A hollow connector pedestal stands on the flat side of a motor housing, and the joint between them must keep out coolant to IP67. We need the seal, 6,000 a year.

The pedestal's foot is 52 x 59 mm with corners of 2.5 mm radius, and its wall there is 2.5 mm thick. Inboard of the wall, at the rear corners and along both sides, metal stops project 0.8 mm from the foot and rest on the housing. They lie within an outline of 45.2 x 52.2 mm with 1.5 mm corners, centred on the foot. Once the screws are tight, 0.8 mm therefore remains between the two faces. Both faces are flat, one machined and one extruded. Oil mist, up to about 100 °C at times. The fitter lays the seal on by hand before the pedestal goes on.

Between two flat faces with a fixed gap, a flat frame cut from sheet is enough; a moulded ring would need a groove and a mould. Nitrile rubber stands the oil.

The sheet is 1 mm thick. The stops close it to 0.8 mm, a squeeze of 20 %, however hard the screws are tightened. Ordinary rubber sheet of 1 mm may be 0.2 mm thinner, and would then not be squeezed at all. The sheet must therefore be ordered at 1 ± 0.1 mm, which keeps the squeeze between 11 and 27 %.

The outside follows the foot's 52 x 59 mm. The opening is 45.6 x 52.6 mm, 0.2 mm larger all round than the stops' outline, so the stops enter the frame without pinching it, and centre it sideways. Lengthwise they only keep it from slipping forward, so the fitter sets its ends flush with the foot's before tightening the screws.

That makes the band 3.2 mm wide. The pedestal's wall presses on the outer 2.5 mm of it, and the rest only locates. No screw passes through the band, so it has no holes that could leak.

The part in CadQuery (millimetres):

```python
"""Pedestal gasket. The origin is on the connector's axis, 5.5 mm to the rear of the frame's middle; z from the underside."""

import cadquery as cq

GASKET_T = 1
PEDESTAL_W, PEDESTAL_FRONT, PEDESTAL_REAR = 52, 35, 24
FOOT_STOP_INSET = 3.4
STOP_PLAY = 0.2


def pedestal_section(inset):
    """The pedestal's outline, one gasket thick; y points to the motor's rear."""
    return (
        cq.Workplane("XY")
        .center(0, (PEDESTAL_REAR - PEDESTAL_FRONT) / 2)
        .rect(PEDESTAL_W - 2 * inset, PEDESTAL_FRONT + PEDESTAL_REAR - 2 * inset)
        .extrude(GASKET_T)
        .edges("|Z")
        .fillet(2.5 if inset < 1 else 1.5)
    )


gasket = pedestal_section(0).cut(pedestal_section(FOOT_STOP_INSET - STOP_PLAY))

result = gasket
```
